- Holds a stiffening ring to the end wire of a trap's mesh. Both wires are already in place when it goes on.
- Datum: the axis of the mesh wire, 2 mm in diameter. The ring wire is 4.5 mm, parallel to it, with its axis 4.65 mm away.
- Other mesh wires cross on both sides of each clip position, with 23.4 mm clear between them.
- At one position on each ring, the ring's two cut ends meet at the middle of the clip, 0.1 mm apart. The clip must keep them in line.
- Four clips are the trap's feet. With an animal inside, each carries about 20 N to the ground.
- Wet soil, rain.
- Twelve per trap: 360,000 a year.

A closed loop can't be threaded over wires that are already fixed, so the clip is stamped as an open U from 0.8 mm galvanised DX51D and crimped shut in place. At 360,000 a year it earns a progressive die.

It is 20 mm long. That leaves 1.7 mm to the crossing wire on each side, and grips 10 mm of each ring end where the two meet.

The inside radii are those of the wires, 1 and 2.25 mm. The flat side between them leans 15.6° to the line through the axes, so it touches both wires.

The free edges close in one layer. A tongue that narrows from 12 to 8 mm enters a matching notch with 0.1 mm each side, which stops the edges from sliding along each other.

The part in OpenSCAD (millimetres):

```openscad
/*
Frame clip, crimped shut, with its flat side down on z = 0.

Both wires run along x: the mesh wire's axis, the brief's datum, is at y = 4.48, z = 1.8, and the ring wire's at y = 0, z = 3.05.
*/

$fn = 96;
eps = 0.01;

PITCH = 25.4;
MESH_D = 2;
SET_DOWN = 0.3 * MESH_D; // the welder sinks each line wire this far into the cross wires
MESH_T = 2 * MESH_D - SET_DOWN;
FRAME_D = 4.5;
CLIP_T = 0.8;
CLIP_L = 20;
CLIP_SHOULDER = 0.8;
CLIP_TONGUE = [12, 8]; // width at the root and at the tip
HALF_W = 3.5 * PITCH;
WALL = HALF_W - MESH_D / 2 + MESH_T;
CLIP_SPAN = FRAME_D / 2 + WALL - HALF_W;

CLIP_TAPER = asin((FRAME_D - MESH_D) / 2 / CLIP_SPAN);

flat = CLIP_SPAN * cos(CLIP_TAPER);
root = CLIP_TONGUE[0];
tip = CLIP_TONGUE[1];
reach = flat - 2 * CLIP_SHOULDER;

// A curl round a wire, up from the sheet's edge at y, with a flat leg and a flap beyond it.
// The children are cut from the flap, in the plane at the leg's end: y runs along the flap, z through it.
module curl(y, side, angle, radius, leg, flap) {
    outer = radius + CLIP_T;
    steps = ceil($fn * angle / 360);

    // The point (y, z) at radius r after a turn of a, and then along the leg.
    function at(r, a, along = 0) = [
        y + side * (r * sin(a) + along * cos(a)),
        outer - r * cos(a) + along * sin(a)
    ];

    end = at(outer, angle, leg);

    difference() {
        rotate([90, 0, 90])
            linear_extrude(CLIP_L, center = true)
                polygon(concat(
                    [at(outer, 0, -eps)],
                    [for (i = [0 : steps]) at(outer, angle * i / steps)],
                    [at(outer, angle, leg + flap), at(radius, angle, leg + flap)],
                    [for (i = [steps : -1 : 0]) at(radius, angle * i / steps)],
                    [at(radius, 0, -eps)]
                ));
        translate([0, end[0], end[1]])
            rotate([angle, 0, side > 0 ? 0 : 180])
                translate([0, 0, -eps])
                    linear_extrude(CLIP_T + 2 * eps)
                        children();
    }
}

module tongue() {
    polygon([[-root / 2, 0], [root / 2, 0], [tip / 2, reach - 0.1], [-tip / 2, reach - 0.1]]);
}

module notch() {
    polygon([[-tip / 2 - 0.1, 0], [tip / 2 + 0.1, 0], [root / 2 + 0.1, reach], [-root / 2 - 0.1, reach]]);
}

module sheet() {
    translate([-CLIP_L / 2, 0, 0])
        cube([CLIP_L, flat, CLIP_T]);
}

union() {
    sheet();

    // mesh curl, its flap trimmed to the tongue
    curl(flat, 1, 180 - 2 * CLIP_TAPER, MESH_D / 2, CLIP_SHOULDER, reach)
        difference() {
            translate([-CLIP_L / 2 - eps, 0])
                square([CLIP_L + 2 * eps, reach + eps]);
            tongue();
        }

    // frame curl, its flap notched to leave the fingers
    curl(0, -1, 180 + 2 * CLIP_TAPER, FRAME_D / 2, CLIP_SHOULDER, reach - 0.1)
        notch();
}
```
